- Carries the fixed end and lower run of a small energy chain above a slide that travels underneath.
- Datum: on the base plate's top, midway between two M4 threads that stand 14 mm apart across the chain. x runs along the chain, z up.
- Chain: 25 mm wide, underside at z 66, lying from x 117 to x 232. Its end piece has two M3 holes, 10 mm apart across, at x 127.
- The slide's foot passes below with its top at z 57. It comes as near as x 25 and is wider than the chain.
- An upright column travels with it, 23 mm in front of the chain's centre line.
- Load: chain and leads, about 0.7 N.
- Splashes of water are possible.
- 200 a year.

The slide's foot sweeps the whole space under the chain, so nothing can prop the far end. The tray has to be a cantilever from the one pair of threads.

I bend it twice from 2 mm galvanised sheet: a foot, a riser and a shelf 27 mm wide. The riser's outer face is at x 19, 6 mm clear of the slide's foot. The shelf's underside is at z 64, 7 mm above it, and its far end runs 15 mm past the point where the chain turns up.

Shelf and load weigh about 1.7 N. With I = 27 x 2³ / 12 = 18 mm⁴, the bending of shelf and riser lets the tip sag about 1.5 mm, well inside the gap. Steel is chosen for that stiffness, and the zinc needs no further coat.

At 27 mm the shelf backs the whole chain and stays 9.5 mm behind the column.

CAD program (build123d, mm):

```python
"""Dosing chain tray. The brief's datum lies at x 543, y 603, z 54 here; x and z run the same way."""

import math
from build123d import *

UP = (0, 0, 1)


def grid(us, vs):
    return [(u, v) for u in us for v in vs]


def pair(middle, apart):
    return middle - apart / 2, middle + apart / 2


def around(centres, pattern):
    return [(a + u, b + v) for a, b in centres for u, v in pattern]


CLEAR = {2.5: 2.9, 3: 3.4, 4: 4.5, 5: 5.5, 6: 6.6}
SINK = {3: 6, 4: 8, 5: 10, 6: 11}
mgn15 = dict(w=15, h=10, pitch=40, end=20, top=16, under=4, block=(42, 32), holes=grid(pair(0, 20), pair(0, 25)), thread=4)  # MGN15C
foot_h, base_t = 46, 8
base_z = foot_h + base_t
post_y = (606, 636)
beam_y = (596, post_y[0])
carriage_t = 10
carriage_y = beam_y[0] - mgn15["top"] - carriage_t
chain_inside = 20
chain_side = 2.5
chain_end = 20
chain_w = chain_inside + 2 * chain_side
chain_holes = pair(0, 10)
x_chain_y = 547
plate_t = 8
column_y = 572
dose_chain_fixed = 660
dose_tray_z = 120
dose_chain_y = column_y + plate_t + carriage_y - x_chain_y
dose_tray_x, dose_tray_feet = (534, 562, 790), grid([543], pair(dose_chain_y, 14))
panel_t = 2


def on_z(z, points):
    return [(x, y, z) for x, y in points]


def XZ(y):
    """Extrudes toward the front."""
    return Plane.XZ.offset(-y)


def facing(point, way):
    return Plane(point, z_dir=way).location


def outline(corners, mode=Mode.ADD):
    """A polygon; a third number rounds that corner."""
    ends = []
    for before, here, after in zip(corners[-1:] + corners[:-1], corners, corners[1:] + corners[:1]):
        p, r = Vector(*here[:2]), here[2] if len(here) > 2 else 0
        a, b = (Vector(*before[:2]) - p).normalized(), (Vector(*after[:2]) - p).normalized()
        half = math.radians(a.get_angle(b)) / 2
        reach = r / math.tan(half)
        ends.append((p + a * reach, p + (a + b).normalized() * (r / math.sin(half) - r) if r else None, p + b * reach))
    edges = []
    for (start, middle, end), (following, _, _) in zip(ends, ends[1:] + ends[:1]):
        if middle is not None:
            edges.append(Edge.make_three_point_arc(start, middle, end))
        if (following - end).length > 1e-6:
            edges.append(Edge.make_line(end, following))
    face = Face(Wire(edges))
    add(face if face.normal_at().Z > 0 else -face, mode=mode)


def bent(path, t, r=None):
    """The section of a bent sheet, which lies left of the path. The bends have the inside radius r (t, or a corner's third number)."""
    points = [Vector(*p[:2]) for p in path]
    ways = [(b - a).normalized() for a, b in zip(points, points[1:])]
    near, far = [], []
    for p, given, a, b in zip(points, path, ways[:1] + ways, ways + ways[-1:]):
        q = p + Vector(-a.Y - b.Y, a.X + b.X) * (t / (1 + a.dot(b)))
        turn, inside = a.cross(b).Z, given[2] if len(given) > 2 else r or t
        radii = (0, 0) if abs(turn) < 1e-9 else (inside + t, inside) if turn > 0 else (inside, inside + t)
        near.append((p.X, p.Y, radii[0]))
        far.append((q.X, q.Y, radii[1]))
    outline(near + far[::-1])


def rods(points, way, d, length, mode=Mode.ADD):
    with Locations(*[facing(p, way) for p in points]):
        Cylinder(d / 2, length, align=(Align.CENTER, Align.CENTER, Align.MIN), mode=mode)


def cones(points, way, d0, d1, length, mode=Mode.SUBTRACT):
    with Locations(*[facing(p, way) for p in points]):
        Cone(d0 / 2, d1 / 2, length, align=(Align.CENTER, Align.CENTER, Align.MIN), mode=mode)


def deeper(points, way, by):
    return [Vector(p) + Vector(way) * by for p in points]


hole_table = []  # the holes drilled so far, as a drawing's table lists them


def holes(points, way, d, length, blind=False, lead_in=0, **more):
    """Plain holes; a blind one ends in the drill's point."""
    hole_table.extend(dict(at=Vector(p), way=Vector(way), d=d, length=length, blind=blind, lead_in=lead_in, **more) for p in points)
    rods(points, way, d, length, Mode.SUBTRACT)
    if blind:
        core, deep = d - more.get("pitch", 0), length + 3 * more.get("pitch", 0)
        rods(points, way, core, deep, Mode.SUBTRACT)
        cones(deeper(points, way, deep), way, core, 0, core / 2 / math.tan(math.radians(59)))
    if lead_in:
        cones(points, way, d + 2 * lead_in, d, lead_in)


def screw_holes(points, way, size, length, sunk=0):
    holes(points, way, CLEAR[size], length)
    if sunk:
        holes(points, way, SINK[size], sunk)


(left, riser, right), under = dose_tray_x, dose_tray_z - panel_t
with BuildPart() as p:
    with BuildSketch(XZ(dose_chain_y + chain_w / 2 + 1)):
        bent([(left, base_z), (riser, base_z), (riser, under), (right, under)], panel_t)
    extrude(amount=chain_w + 2)
    screw_holes(on_z(base_z, dose_tray_feet), UP, 4, panel_t)
    screw_holes(on_z(under, around([(dose_chain_fixed + chain_end / 2, dose_chain_y)], grid([0], chain_holes))), UP, 3, panel_t)

result = p.part
```
